This piece ties the output of a robot arm's shoulder drive to a socket in the joint before it. Count from the socket's rim inward. The socket is 124 mm H7 and 9.5 mm deep, open in the middle, with six countersunk M4 screws pointing inward at 5 mm and, midway between two of them, a 3 mm dowel standing 4 mm out of its floor, 58.7 mm from the axis. The output flange, 70 mm across, has its face at 3 mm, eight M6 threads on a 48 mm circle, and a 3 mm dowel standing 3 mm out of it, 11 mm from the axis, in line with one thread. A bearing ring 110 mm across reaches in to 1 mm and turns against this piece. A 131 mm cover surrounds it, and a 4.5 mm cable runs along the axis, in a silicone bush 12.1 mm across that stands 6.85 mm out of the flange. Torque is 117 N m in work, 277 N m at most; 100 are needed yearly.

The output reaches past the rim, so the coupling has to be a shallow dish round the bearing ring. It is turned from 6061 and drilled, then black anodised.

Its floor is the end of the 9 mm spigot: 6 mm thick under the flange and 7.5 mm outside it. That 1.5 mm step centres the dish on the 70 mm flange and stays 0.5 mm short of the bearing ring. The dish is bored to 112 mm, 1 mm clear of the ring all round.

A 130 mm collar, 3 mm thick, butts on the rim. The radial M4 threads run 9 mm deep into the floor, where the wall alone would give 6 mm. Eight M6 through the floor carry the torque by friction: 277 / (0.15 × 0.024 × 8) = 9.6 kN each. Six 14 mm holes lie between the radial screws, and a 12 mm hole takes the cable's bush.

The model, in build123d:

```python
"""Deep coupling. The socket's rim lies at z = -122, and inward is toward -z."""

import math
from collections import namedtuple
from types import SimpleNamespace as Sizes
from build123d import *

Ring = namedtuple("Ring", "r angles")  # a bolt circle: its radius, and the angle of each hole


def ring(r, count, start=0):
    return Ring(r, [start + k * 360 / count for k in range(count)])


FRONT = 78
BAND = 44
GAP = 0.5  # between covers that turn on each other
PITCH = {3: 0.5, 4: 0.7, 5: 0.8, 6: 1, 8: 1.25, 16: 1.5}
CLEAR = {3: 3.4, 4: 4.5, 5: 5.5, 6: 6.6, 8: 9}
PLAY = 0.02
RIM_PLAY = 0.01  # off the radius of the h6 spigot in the H7 socket: the rim screws, tightened to 3.4 N m, clamp the two; friction carries about 200 N m, and the screws take the rest in shear
SLIP = 0.1
NIP = 0.15  # stays open beside a clamped ring, so that the screws bear on the ring, which may be 0.1 thin
LEAD, EDGE = 0.5, 0.3  # a lead-in chamfer, a broken edge
SHORT_DOWEL_OUT = 4
SOCKET_R = 62
RIM_DOWEL = Ring(58.7, [180])  # each spigot has one hole for it, and so goes in one way only
COUPLING_DOWEL = Ring(RIM_DOWEL.r, [0])
RIM_NOTCH_R = 66.4
RIM_SCREWS, RIM_IN, RIM_THREAD = ring(RIM_NOTCH_R, 6, 30), 5, 9
RETAINER_SPIGOT = 2
CABLE_HOLE = 12
HUB_BOSS = 1
DOWEL_OUT = 3
HEAVY = Sizes(name="heavy", coupling="Heavy coupling", shift=0, bore=60, od=90, width=13, pitch=74.2, roller=4.9, kn=24.3, grams=(173, 127),
              face=-112, flange=8, seal=(70, 78, 5), ring_r=55, shoulder_r=34, shoulder_t=7, root=1.5, retainer=ring(49.5, 8), retainer_screw=(4, 12),
              bolts=ring(24, 8, 22.5), bolt=(6, 25), bolt_thread=10.4, keepers=ring(11, 2, 22.5), dowel=Ring(11, [112.5]), floor=6, windows=(ring(46.5, 6), 14))
LIGHT = Sizes(name="light", coupling="Light coupling", shift=0, bore=40, od=65, width=10, pitch=52, roller=3.8, kn=10.6, grams=(92.7, 67.3),
              face=-103, flange=7, seal=(50, 58, 4), ring_r=41, shoulder_r=23.5, shoulder_t=5, root=1, retainer=ring(36.5, 8), retainer_screw=(3, 10),
              bolts=ring(12, 6, 30), bolt=(4, 20), bolt_thread=8, keepers=ring(16.5, 2), dowel=Ring(16.5, [120]), floor=4, windows=(ring(41, 6), 24))
DEEP = Sizes(**vars(HEAVY) | dict(coupling="Deep coupling", shift=-13))  # the shoulder's stands further out, which leaves room for a brake behind its long motor
for b in (HEAVY, DEEP, LIGHT):
    b.face += b.shift
    b.z = b.face + b.flange  # the bearing's outer side
    b.back = b.z + b.width
    b.flange_end, b.retainer_back = b.z + RETAINER_SPIGOT, b.z - RETAINER_SPIGOT
    b.hub_end, b.mouth = b.flange_end + NIP, b.retainer_back + NIP
    b.retainer_face = b.z - b.seal[2] - 1
    b.root_at = b.bore / 2 + LEAD, b.back - b.root
    b.cup_face = b.back + b.shoulder_t + HUB_BOSS
SPIGOT_R, SPIGOT_BORE_R, SPIGOT_L = SOCKET_R - RIM_PLAY, 55.5, 9
COVER_R = 65.5
COLLAR_R, COLLAR_T = COVER_R - GAP, 3  # the collar that butts on the socket's rim and backs the cover's end
COUPLING_R, LIP_W, LIP_H = 58.5, 3, 1.5
DEEP_BORE_R = DEEP.ring_r + 1  # the deep coupling reaches round the bearing's retainer


def polar(r, angle):
    return r * math.cos(math.radians(angle)), r * math.sin(math.radians(angle))


def spots(circle):
    return [polar(circle.r, a) for a in circle.angles]


def over(circle, z):
    """Places on a face that looks toward +z."""
    return [Pos(x, y, z) for x, y in spots(circle)]


def under(circle, z):
    """Places on a face that looks toward -z."""
    return [Pos(x, y, z) * Rot(180, 0, 0) for x, y in spots(circle)]


def around(circle, z):
    """Places on a round face, looking outward."""
    return [Rot(0, 0, a) * Pos(circle.r, 0, z) * Rot(0, 90, 0) for a in circle.angles]


def chamfered(corners):
    """Corners (r, z) or (r, z, chamfer) of a half section, as plain points."""
    points = []
    for k, (r, z, *size) in enumerate(corners):
        if not size:
            points.append((r, z))
            continue
        for r1, z1, *_ in (corners[k - 1], corners[(k + 1) % len(corners)]):
            share = size[0] / math.hypot(r1 - r, z1 - z)
            points.append((r + (r1 - r) * share, z + (z1 - z) * share))
    return points


def half_section(corners):
    with BuildSketch(Plane.XZ) as sketch:
        with BuildLine():
            Polyline(*chamfered(corners), close=True)
        make_face()
    return sketch.sketch


def drilled_deep(d, thread):
    return thread + 2 * PITCH[d]


def tapped(d, thread):
    """A blind tapped hole at each place: the thread, and the core hole below it."""
    Hole(d / 2, thread)
    Hole((d - PITCH[d]) / 2, drilled_deep(d, thread))


RIM_Z = -FRONT - BAND  # the socket's rim


def output_seat(b, z, hole=CABLE_HOLE):
    """The corners of the seat that centres a piece on an output flange, from the axis outward."""
    r = b.seal[0] / 2 + PLAY
    return [(hole / 2, z, EDGE), (r, z), (r, z + LIP_H, EDGE), (r + LIP_W, z + LIP_H), (r + LIP_W, z)]


def output_holes(b, z):
    with Locations(*over(b.bolts, z)):
        Hole(CLEAR[b.bolt[0]] / 2)
    with Locations(*over(b.dowel, z)):
        Hole((3 + SLIP) / 2, DOWEL_OUT + 0.3)


def coupling_section(b):
    floor, end = b.face - b.floor, RIM_Z - SPIGOT_L
    spigot = [(COLLAR_R, RIM_Z + COLLAR_T, EDGE), (COLLAR_R, RIM_Z), (SPIGOT_R, RIM_Z), (SPIGOT_R, end, LEAD)]
    if b is DEEP:  # its floor is the spigot's end
        return [*output_seat(b, b.face)[:3], (DEEP_BORE_R, b.face + LIP_H), (DEEP_BORE_R, RIM_Z + COLLAR_T, LEAD), *spigot, (CABLE_HOLE / 2, floor, EDGE)]
    return [*output_seat(b, b.face), (COUPLING_R, b.face, LEAD), (COUPLING_R, RIM_Z + COLLAR_T), *spigot, (SPIGOT_BORE_R, end, EDGE), (SPIGOT_BORE_R, floor), (CABLE_HOLE / 2, floor, EDGE)]


b = DEEP

with BuildPart() as dish:
    revolve(half_section(coupling_section(b)), Axis.Z)
    output_holes(b, b.face)
    with Locations(*over(b.windows[0], b.face + LIP_H)):
        Hole(b.windows[1] / 2, b.floor + LIP_H)
    with Locations(*around(Ring(SPIGOT_R, RIM_SCREWS.angles), RIM_Z - RIM_IN)):
        tapped(4, RIM_THREAD)
    with Locations(*under(COUPLING_DOWEL, RIM_Z - SPIGOT_L)):
        Hole((3 + SLIP) / 2, SHORT_DOWEL_OUT)

result = dish.part
```
